A pin joins a balancing cylinder to the fork of a robot's arm. This part keeps the pin from sliding out or turning.

Origin: the pin's axis, on the fork's outer face.
- The pin's end is 52 mm in diameter and lies flush with that face. It has two M8 threads, 16 deep, at x ±10.
- The fork's face is milled round, 90 mm across and sunk 13 mm. It has two M8 threads, 15 deep, at x ±35, on the same line.
- Axial load: the cylinder pulls with 39 kN, and friction in its other joint can turn 15% of that, 6 kN, into a push outward.
- Nothing should stand out past the fork, where a cable conduit passes.
- Outdoor-like dust and damp. 400 a year.

Pin and fork end in one plane, so a flat plate across both is enough. It is laser-cut from 6 mm S235, tumbled and powder-coated.

The disc is 88 mm across and drops into the 90 mm recess. Four 9 mm holes lie in a row: the inner two screw it to the pin, the outer two to the fork. With two screws in each, the pin can neither leave nor turn.

Thickness comes from the 6 kN push. Each side carries 3 kN over the 25 mm between inner and outer screws, 75 N m. Through the inner hole the section is 77 x 6 mm, or 460 mm³, so 163 MPa against a yield of 235.

With hexagon heads of 5.3 mm the stack is 11.3 mm high and stays inside the 13 mm recess.

CAD program (FreeCAD, mm):

```python
"""Keeper plate."""

import FreeCAD as App
import Part
from FreeCAD import Vector

CLEARANCE = {3: 3.4, 4: 4.5, 5: 5.5, 6: 6.6, 8: 9, 10: 11, 12: 13.5, 16: 17.5, 20: 22, 24: 25}
CAP_THICK = 6

KEEPER_SCREWS, PIN_SCREWS = [(-35, 0), (35, 0)], [(-10, 0), (10, 0)]


def punched(points, size, thickness):
    return [Part.makeCylinder(CLEARANCE[size] / 2, thickness + 2, Vector(x, y, -1)) for x, y in points]


plate = Part.makeCylinder(44, CAP_THICK)
screws = punched(PIN_SCREWS + KEEPER_SCREWS, 8, CAP_THICK)

result = plate.cut(screws)
Part.show(result)
```
